An indoor robot's rear controls and charging contacts need a mount, 200 a year. Datum in mm: x from the centreline, height from the top of the steel floor plate, depth forward from the rear cover's inner face.

The cover has a window 230 x 54, centred at height 39. The mount's outer face lies at depth 4. At height 39 it takes a snap-in rocker switch at x 92 (cut-out 28.7 x 22), 19 mm push buttons at x 60 and -60, and a 16 mm socket at x -88. An M12 infrared receiver sits at x 0, height 58. A contact block 92 x 36 is centred at height 32, with M4 screws at x ±40 and live studs passing through at ±18.

The floor plate has M4 threads at x ±38 and ±113, depth 19. Backing into the dock can push the contact block forward with 440 N.

The controls need an upright face and the threads lie flat, so this is an angle: a face 250 mm wide and 74 high, with a foot 26 mm deep. That is 10 mm wider than the window on each side, so no gap shows.

The dock's push sets the thickness. 440 N at 32 mm height turns the panel with 14 N m, which the foot's screw row takes. In 3 mm steel, with the four holes taken off, that is about 40 MPa. I fold it at a 3 mm inside radius. S235 takes that; a stronger grade might crack.

All openings are laser-cut in the flat before folding. The studs pass through one 60 x 22 mm window, well clear of the steel, because they are live. The block's screws go into clinched nuts, so nobody has to hold a nut behind the panel. The foot's holes are 5 mm for M4, to centre the panel in the cover's window before tightening.

The part in FreeCAD (millimetres):

```python
"""Rear panel, drawn in its place in the robot: x points to the robot's left, y to the rear, z up.

The top of the floor plate lies at z = 114, the rear cover's inner face at y = 337.
"""

import math

import FreeCAD as App
import Part
from FreeCAD import Vector

SIDES = (-1, 1)  # right, left
PORT_Z = 153
SENSOR_PLAY = 0.2
WIDE_HOLE = 5  # for 4 mm screws where a piece is lined up before they are tightened
CASTOR_H = 110
BASE_Z = CASTOR_H
BASE_T = 4
BASE_TOP = BASE_Z + BASE_T
CLINCH_HOLE = {4: 5.4, 6: 8.7}
PANEL_Y, PANEL_W, PANEL_H, PANEL_FOOT, PANEL_T = 333, 250, 74, 26, 3
PANEL_SCREWS = [(side * x, PANEL_Y - 15) for side in SIDES for x in (38, 113)]
SWITCH_X, SWITCH_CUT, START_X, RELEASE_X, START_HOLE, SOCKET_X, SOCKET_HOLE = 92, (28.5, 22), -60, 60, 19.2, -88, 16.2
CONTACT_Z = 146
RECEIVER_Z = 172
RECEIVER = (12, 18, 14)
CONTACT_SCREW_X = 40
CONTACT_WINDOW = (60, 22)


def angle(foot, height, t, radius):
    """Section of a folded angle: the foot lies on z = 0, the flange rises with its outer face on y = 0."""
    outer = radius + t
    c = math.sqrt(0.5)

    def point(y, z):
        return Vector(0, y, z)

    def bend(r):
        return point(-outer + r * c, outer - r * c)

    edges = [
        Part.LineSegment(point(-foot, 0), point(-outer, 0)),
        Part.Arc(point(-outer, 0), bend(outer), point(0, outer)),
        Part.LineSegment(point(0, outer), point(0, height)),
        Part.LineSegment(point(0, height), point(-t, height)),
        Part.LineSegment(point(-t, height), point(-t, outer)),
        Part.Arc(point(-t, outer), bend(radius), point(-outer, t)),
        Part.LineSegment(point(-outer, t), point(-foot, t)),
        Part.LineSegment(point(-foot, t), point(-foot, 0)),
    ]
    return Part.Face(Part.Wire([e.toShape() for e in edges]))


PORT = Vector(0, PANEL_Y, PORT_Z)  # the rear panel's outer face


def round_cut(x, z, d):
    """Round hole through the upright sheet."""
    return Part.makeCylinder(d / 2, PANEL_T, PORT + Vector(x, 0, z - PORT_Z), Vector(0, -1, 0))


def square_cut(x, z, width, height):
    """Rectangular opening through the upright sheet."""
    corner = PORT + Vector(x - width / 2, -PANEL_T, z - PORT_Z - height / 2)
    return Part.makeBox(width, PANEL_T, height, corner)


section = angle(PANEL_FOOT, PANEL_H, PANEL_T, PANEL_T)
section.translate(Vector(-PANEL_W / 2, PANEL_Y, BASE_TOP))
panel = section.extrude(Vector(PANEL_W, 0, 0))

window = square_cut(0, CONTACT_Z, *CONTACT_WINDOW)
window = window.makeFillet(4, [e for e in window.Edges if e.BoundBox.YLength > PANEL_T / 2])
cuts = [window]
for side in SIDES:
    cuts.append(round_cut(side * CONTACT_SCREW_X, CONTACT_Z, CLINCH_HOLE[4]))
cuts.append(round_cut(0, RECEIVER_Z, RECEIVER[0] + SENSOR_PLAY))
cuts.append(square_cut(SWITCH_X, PORT_Z, SWITCH_CUT[0] + 0.2, SWITCH_CUT[1]))  # as the switch asks in sheet over 1.5 mm
for x, d in ((START_X, START_HOLE), (RELEASE_X, START_HOLE), (SOCKET_X, SOCKET_HOLE)):
    cuts.append(round_cut(x, PORT_Z, d))
for x, y in PANEL_SCREWS:
    cuts.append(Part.makeCylinder(WIDE_HOLE / 2, PANEL_T, Vector(x, y, BASE_TOP)))

result = panel.cut(cuts)
Part.show(result)
```
